Three indicator lamps on an outdoor machine's control panel have to be seen by the user while rain stays out. They stand in a row, 6 mm apart, on a board 10 mm below the panel's face and need 2 mm of height there; above each is a hole through the 4 mm panel, 2.8 mm wide at the bottom and 2.66 at the top. The window lies on the panel in a gap in a 1 mm rubber keypad, which runs from 2.8 mm behind the lamps' line to 9.7 mm ahead of it, 44 mm wide at the rear and 63 at the front, and we need 60,000 a year. The gap's front edge is a rim on the panel, 1.2 mm high, with a hollow in its middle, 6 mm wide and 0.6 mm deep, for the scar of a gate.

The light has to travel 8 mm from just above the lamps to the panel's face, so the window and three light pipes are one clear piece. It is injection moulded in polycarbonate, tinted to hide the holes, in a cavity polished for the visible face. The lamps shine through 9.2 mm of it, pipe and pane together, so the tint must be light: one that passes 80% through the 1.2 mm pane leaves 18% over the whole way, and one that passes 50% leaves only 0.5%. So light a tint hides the holes only in part: at 80%, light that goes down through the pane and back keeps 64%. The tint's strength is still to be settled on first mouldings, in sunlight, with the lamps lit and with them off.

Each pipe is 2.4 mm thick at the root and tapers by 1° a side, so it drops into its hole without touching and draws from the mould. It ends 2 mm above the board. The pane is 1.2 mm thick, just proud of the keypad, and follows the gap with 0.2 to 0.3 mm of clearance. Its flat back is bonded to the panel all round the holes, which makes the seal; this is narrowest behind the holes, at about 1.2 mm. The mould parts at that back, so the visible face has no parting line across it. The gate is in the middle of the pane's front edge, where the hollow in the rim leaves 0.8 mm for its scar.

The model, in build123d:

```python
"""Lamp window. Smoked pane in the keypad's front edge, bonded to the panel.

The panel's face lies at z = 214 and the lamps' line at y = 0.5; y points to the rear, z up.
"""

import math
from build123d import *

CONSOLE_Z = 214
LAMP_WINDOW, LAMPS = [(22, 3, 4), (31, -9, 0.5)], [(6, 0.5), (0, 0.5), (-6, 0.5)]
KEY_BOARD_Z = 204


def tan(degrees):
    return math.tan(math.radians(degrees))


def both(half):
    """A left half and its mirror image."""
    return list(half) + [(-p[0], *p[1:]) for p in reversed(half) if p[0]]


def outline(corners, z=0, grow=0):
    """The closed wire through corners (x, y, radius) at height z, grown outward."""
    points, count = [Vector(c[0], c[1], z) for c in corners], len(corners)
    sense = math.copysign(1, sum(points[k - 1].cross(points[k]).Z for k in range(count)))
    ways = [(points[k] - points[k - 1]).normalized() for k in range(count)]
    runs = []
    for k, corner in enumerate(corners):
        a, b = ways[k], ways[(k + 1) % count]
        out = Vector(a.Y + b.Y, -a.X - b.X) * (sense / (1 + a.dot(b)))
        point, turn = points[k] + out * grow, math.atan2(a.cross(b).Z * sense, a.dot(b))
        if len(corner) > 2 and corner[2] and abs(turn) > 1e-4:
            r = max(corner[2] + math.copysign(1, turn) * grow, 0.4)
            leg = r * math.tan(abs(turn) / 2)
            runs.append((point - a * leg, point + (b - a).normalized() * (r / math.cos(turn / 2) - r), point + b * leg))
        else:
            runs.append((point,))
    edges = []
    for run, following in zip(runs, runs[1:] + runs[:1]):
        edges += [Edge.make_three_point_arc(*run)] if len(run) > 1 else []
        edges.append(Edge.make_line(run[-1], following[0]))
    return Wire(edges)


def ruled(*wires):
    return Solid.make_loft(list(wires), ruled=True)


def prism(corners, z0, z1, grow=0, draft=0):
    """The outline from z0 to z1, narrowing toward z1 by the draft angle."""
    if not draft:
        return Solid.extrude(Face(outline(corners, z0, grow)), (0, 0, z1 - z0))
    return ruled(outline(corners, z0, grow), outline(corners, z1, grow - abs(z1 - z0) * tan(draft)))


def section(profile):
    """A sketch of corners (r, z, radius) in the XZ plane."""
    return Face(Plane.XZ * outline(profile))


def turned(profile, at=(0, 0, 0)):
    return Pos(*at) * Solid.revolve(section(profile), 360, Axis.Z)


def pin(x, y, z0, z1, d, draft=0):
    """A round of diameter d at z0 that narrows toward z1."""
    return turned([(0, z0), (d / 2, z0), (d / 2 - abs(z1 - z0) * tan(draft), z1), (0, z1)], (x, y, 0))


with BuildPart() as window:
    add(prism(both(LAMP_WINDOW), CONSOLE_Z, CONSOLE_Z + 1.2, 0, 3))
    add([pin(x, y, CONSOLE_Z, KEY_BOARD_Z + 2, 2.4, 1) for x, y in LAMPS])  # a light pipe over each lamp

result = window.part
```
